We need the shaft for a drone's outrunner motor, which turns at up to 4,200 rpm for eight hours a day, outdoors. The propeller is screwed to the rotating cap, so the shaft carries no drive torque. It centres the cap and takes 42 N of thrust, pulling up.

Heights count from the motor's mounting face. Two bearings of 6 mm bore, with inner rings 8.9 mm across, lie at -1.5 to 3.5 and at 18 to 23. The shaft must slide through both. A preload spring on the upper bearing's inner ring needs pressing down to a top height of 25, where it pushes back with 15 N. The cap has an 8 mm bore from 25.5 to 30, then an 11.5 mm counterbore up to its top at 31.5. The propeller hub lies on that, with a 4 mm centring bore. Below, a closed cup leaves room down to -4.8.

Yearly number: 300.

Bearings that slide on need a hard, accurate journal, and rain calls for stainless. 420 gives both: it is turned from bar, hardened to 50 HRC, and ground on the journal and the cap's seat.

The journal is 5.99 mm, 0.01 under the bore. The seat is 8.03 mm and presses into the cap by 0.03. The step between them lies at height 25 and holds the spring at its working length.

Thrust lifts the cap, so a head 11 mm across and 1 mm thick sits in the counterbore above it. The press fit alone doesn't have to hold. The pull then leaves the shaft through an E-clip under the lower bearing, in a groove 5 mm across. The spring pushes the shaft up too, so the stress there is (42 + 15) / 19.6 = 2.9 MPa.

The clip is 11 mm across. Flat on the lower bearing, it would reach 1 mm past the inner ring all round and could rub on the part that stands still. So a bought shim ring 6 x 8 x 0.3 is slid on before the clip and holds it 0.3 mm off the bearing. The groove lies that much lower, between -2.55 and -1.8, which leaves the spring's working length as it is.

Above the head a 3.96 mm spigot stands 3 mm out of the cap and centres the hub. The lower end stops at -4.2, clear of the cup.

CAD program (CadQuery, mm):

```python
"""Motor shaft."""

import math
import cadquery as cq

LEAD_IN = 0.3
JOURNAL_PLAY = 0.01
MOTOR_PILOT_H = 1.5
TOWER_H = 23
BEARING = (6, 15, 5)
PRELOAD_WASHER = (6.2, 8.2, 2)  # a wave spring of several turns on the upper inner ring, as squeezed
MOTOR_H = 31.5
SHAFT_SEAT, SHAFT_PRESS, SHAFT_HEAD, SHAFT_HEAD_H, SHAFT_PILOT, CLIP, CLIP_GROOVE = 8, 0.03, 11, 1.5, 4, (5, 11, 0.7), 0.75  # with the groove for a DIN 6799 clip 5
CLIP_SHIM = 0.3  # a ring 6 x 8 on the lower inner ring keeps the clip off the part that stands still


def bevelled(points):
    """A closed (r, z) outline; a corner with a third number is chamfered by it."""
    out = []
    for before, p, after in zip(points[-1:] + points[:-1], points, points[1:] + points[:1]):
        if len(p) == 2:
            out.append(p)
            continue
        for q in (before, after):
            share = p[2] / math.dist(p[:2], q[:2])
            out.append((p[0] + (q[0] - p[0]) * share, p[1] + (q[1] - p[1]) * share))
    return out


JOURNAL_R = (BEARING[0] - JOURNAL_PLAY) / 2
PRESS_R = (SHAFT_SEAT + SHAFT_PRESS) / 2
GROOVE_Z = -MOTOR_PILOT_H - CLIP_SHIM
CLIP_Z, SHOULDER_H = GROOVE_Z - CLIP[2], TOWER_H + PRELOAD_WASHER[2]
SHAFT_OUTLINE = [(0, CLIP_Z - 1.7), (JOURNAL_R, CLIP_Z - 1.7, 0.5), (JOURNAL_R, GROOVE_Z - CLIP_GROOVE), (CLIP[0] / 2, GROOVE_Z - CLIP_GROOVE), (CLIP[0] / 2, GROOVE_Z), (JOURNAL_R, GROOVE_Z),
                 (JOURNAL_R, SHOULDER_H), (PRESS_R, SHOULDER_H, LEAD_IN), (PRESS_R, MOTOR_H - SHAFT_HEAD_H), (SHAFT_HEAD / 2, MOTOR_H - SHAFT_HEAD_H),
                 (SHAFT_HEAD / 2, MOTOR_H - 0.5), (SHAFT_PILOT / 2 - 0.02, MOTOR_H - 0.5, 0.5), (SHAFT_PILOT / 2 - 0.02, MOTOR_H + 3, LEAD_IN), (0, MOTOR_H + 3)]

result = (
    cq.Workplane("XZ")
    .polyline(bevelled(SHAFT_OUTLINE))
    .close()
    .revolve(360, (0, 0, 0), (0, 1, 0))
)
```
